- Main member of a robot's upper arm, between shoulder and elbow joints, whose axes must be parallel.
- An end fitting enters each end and is bonded there. Its plug is 69.85 mm across and 25 mm long; the two fittings' shoulders are 204 mm apart.
- Two 4 × 6 mm dowels, on opposite sides and 12.5 mm from the shoulder, fix each fitting's angle.
- Screws stand round the outside of each fitting. Nothing may exceed 78 mm across, or their heads can't pass.
- Three wires run through the middle.
- Worst load: 288 N m, as bending or twist, when a joint's brake closes.
- Every gram here loads the shoulder motor.
- Indoors, near laser welding. 200 a year.

A round tube resists bending and twist equally well, and 6061-T6 keeps it light. I take 75 × 3 mm stock, close to the 78 mm limit, since stiffness grows fast with diameter. Sawn a little long and faced to 204 mm, it weighs about 0.36 kg with its ends bored.

Stock tube isn't accurate enough inside for a bond. Both ends are therefore bored to 70 mm for 26 mm, which gives an even 0.075 mm glue gap and room beyond the plug. That leaves a 2.5 mm wall. At the dowel holes 288 N m of bending gives about 31 MPa, far below yield.

As twist, the same load puts 288,000 / (2π × 35² × 25) = 1.5 MPa on the bond, which is low for structural epoxy.

All four dowel holes are reamed in one jig. This, not the glue, keeps the two joint axes from being twisted against each other. Each fitting could still tip about the line of its two dowels, and only its shoulder on the tube's end prevents that. A saw cut isn't square enough, so both ends are faced in the lathe, parallel within 0.05 mm. The tube is anodised black.

The part in build123d (millimetres):

```python
"""Upper arm tube. All four holes are reamed in one jig and the ends are faced parallel, so the two joints' axes come out parallel."""

from types import SimpleNamespace
from build123d import *

UPPER_ARM = 394
XT60 = (7.2, 28, 4.2)
MR30 = (3.5, 22, 2.6)
THICK = SimpleNamespace(name="Thick", d=6.5, wire=3.3, power=(1.66, 0.4), bus=2.36, terminals=(11, 4, 5), plus_side=1, clip_w=7, clip_t=0.8, clip_screw=3, clip_reach=4.2)
THIN = SimpleNamespace(**{**vars(THICK), "name": "Thin", "d": 4, "wire": 1.9, "power": (0.96, -0.55), "bus": 1.1, "terminals": (3.5, 4.5, 2.8), "plus_side": -1})
LARGE = SimpleNamespace(
    name="Large", radius=55, wall=4.5, length=146, side=78, branch=72, branch_r=53, seam=(112, 138), side_wall=16,  # housing
    screw=4, washer=0.8, circle=43, lip=3, lip_r=49, band_r=51, pilot=36, spigot=7, spigot_wall=4, twist=11, window=11, rib_depth=12.5,  # keyhole coupling
    hub_r=38, hub=10, boss_r=19, flange_screw=5, flange_screws=12, flange_circle=26, flange_screw_l=12,  # output flange
    bore=47, race=35, case=30, gear=48, gear_bore=33.5, cup=32, wave=(33, 36, 44), unit_circle=42, unit_screws=12, unit_screw_l=50, oring=70,  # reducer
    plate=52, collar=56, bulkhead=66, carrier_r=37.5, floor=90.5, back=99.5,  # bearing plate and motor carrier
    stator_r=34.5, gap_r=21, stack=(59.5, 85.5), end_turn=4, lead_notch=16, motor_wire=2,  # motor
    bearing=(25, 37, 7), bearing_z=51, seal=(25, 32, 4), inner_seal=(20, 26, 4), shaft_r=14, shaft_end=11, shaft_bore=8.5, flats=(10.3, 9.7), nut=(27, 4), nut_pitch=1,  # rotor shaft
    brake_r=28, brake=14, brake_circle=24.5, brake_screw=3, brake_screw_l=20,  # brake
    mount_r=31.5, reader_r=23, ring_r=17, tail=(15, 21, 4),  # encoders, and the output shaft's bearing
    tube=(16, 12), sleeve=10, board=131.5, board_r=44, pillar_r=33,  # wire way and drive board
    lead=THICK, clip_r=11, terminal_r=35, lay_l=18,  # the leads through the shaft
    power_plug=XT60, motor_plug=MR30, motor_socket_r=14.5, side_socket=(16, -20), bus_sockets=((-15, 0), (33.5, -13)),  # sockets
    ratio=120, rated=140, peak=200, speed=150)  # N m and degrees a second
ELBOW = SimpleNamespace(**{**vars(LARGE), "radius": 51, "wall": 4, "branch": 70, "branch_r": 49, "lead": THIN})
UPPER_TUBE = SimpleNamespace(size=LARGE, d=75, wall=3, flange_r=49, rim=7, height=24, plug=25, seat=6, screw_l=16)
TUBE_BORED, TUBE_DOWEL = 0.5, (4, 6)
UPPER_SPAN = UPPER_ARM - LARGE.branch - ELBOW.branch
DOWN = (Align.CENTER, Align.CENTER, Align.MAX)
CUT = Mode.SUBTRACT


def outline(plane, *points):
    """A polygon; a third number on a point chamfers it, or rounds it if negative."""
    area = sum(a[0] * b[1] - b[0] * a[1] for a, b in zip(points, points[1:] + points[:1]))
    with BuildSketch(plane) as sketch:
        Polygon(*[p[:2] for p in (points if area > 0 else points[::-1])], align=None)
        for u, v, size in [p for p in points if len(p) > 2]:
            corner = sketch.vertices().sort_by_distance((u, v, 0))[0]
            chamfer(corner, size) if size > 0 else fillet(corner, -size)
    return sketch.sketch


def section(*points):
    """Half section (radius, z) of a round piece."""
    return outline(Plane.XZ, *points)


def facing(origin, normal):
    return Plane(origin=origin, z_dir=normal).location


def drilled(d, depth):
    Cylinder(d / 2, depth, align=DOWN, mode=CUT)


def tube_seat(t):
    return t.d / 2 - t.wall + TUBE_BORED


def tube_dowels(t, z):
    """Two opposite places on the tube's outside."""
    return [facing((0, side * t.d / 2, z), (0, side, 0)) for side in (-1, 1)]


def link_tube_section(t, span):
    r, seat, deep, length = t.d / 2, tube_seat(t), t.plug + 1, span - 2 * t.height
    return section((seat, 0, 0.5), (r, 0), (r, length), (seat, length, 0.5), (seat, length - deep), (r - t.wall, length - deep), (r - t.wall, deep), (seat, deep))


def link_tube_holes(t, span):
    return tube_dowels(t, t.plug / 2) + tube_dowels(t, span - 2 * t.height - t.plug / 2)


t = UPPER_TUBE
span = UPPER_SPAN

with BuildPart() as part:
    revolve(link_tube_section(t, span), Axis.Z)
    with Locations(link_tube_holes(t, span)):
        drilled(TUBE_DOWEL[0], TUBE_DOWEL[1])

result = part.part
```
